Design the arm that trails round a pool behind a swimming exhibit fish and carries its two supply wires. It lies level under fresh water, its underside 78 mm above the floor, and should hardly be seen.

Datum is the hinge pin at its root. A heel block holds it from 5 mm behind the pin to 16 mm ahead, and can be bored up to 4.1 mm. The root end must stand out behind the heel far enough for a sealing sleeve with a 7 mm lap. The tip lies 620 to 630 mm ahead of the pin and should point about 25 degrees sideways, toward the fish; it takes the same sleeve. Just before that turn, a 1.5 mm wire eye for the tow cord needs 12 mm of straight length alongside.

The wires are 1.0 mm each, side by side. If someone presses the tip to the floor, the arm must spring back. We build six a year.

The wires need a 2 mm passage, and the heel allows 4.1 mm outside. A 4 mm tube with a 0.5 mm wall has a 3 mm bore, so the pair can be drawn through about 640 mm without sticking, and nothing is strapped to the outside.

Pressing the tip down 78 mm over 610 mm of free length gives 3 × 110 000 × 78 × 2/610² = 138 MPa. That is about half the yield of drawn brass, so the tube springs back. C260 bends cold, takes soft solder at heel and eye, and withstands fresh water.

The root stands 13 mm behind the pin, 8 behind the heel, which covers the sleeve's lap. The first straight is 321 mm, followed by a slight bend of 3 degrees and another 303 mm; the wire eye lies along the end of that. A 22-degree bend then completes the turn toward the fish, and 12 mm of straight tip takes the other sleeve. Both bends have a 12 mm radius, three times the tube's diameter, and lie in one plane, so one bending die makes them.

CAD program (CadQuery, mm):

```python
"""Boom. Level, under the water; its tip is turned toward the fish.

Drawn upright: z = 0 is the root end, 13 mm behind the hinge pin; z runs toward the tip, and +x is the fish's side.
BOOM_START, BOOM_KNEE and BOOM_REACH count from a point 13 mm ahead of the pin.
"""

import math

import cadquery as cq

TUBE_D, TUBE_WALL = 4, 0.5
BOOM_START = -26
BOOM_KNEE = 295
BOOM_SWEEP = 3
BOOM_REACH = 598
BOOM_TURN = 22
BOOM_TIP = 12
BOOM_R = 12


def centre_line(moves):
    """Of a tube or wire that starts up +z; a move is a feed, or a bend (angle toward +x, radius)."""
    path = cq.Workplane("XZ")
    heading = 0
    for move in moves:
        if isinstance(move, tuple):
            angle, radius = move
            a, b = math.radians(heading), math.radians(heading + angle)
            path = path.tangentArcPoint(
                (radius * (math.cos(a) - math.cos(b)), radius * (math.sin(b) - math.sin(a)))
            )
            heading += angle
        else:
            path = path.polarLine(move, 90 - heading)
    return path.wire()


BOOM_MOVES = [BOOM_KNEE - BOOM_START, (BOOM_SWEEP, BOOM_R), BOOM_REACH - BOOM_KNEE, (BOOM_TURN, BOOM_R), BOOM_TIP]

result = (
    cq.Workplane("XY")
    .circle(TUBE_D / 2)
    .circle(TUBE_D / 2 - TUBE_WALL)
    .sweep(centre_line(BOOM_MOVES))
)
```
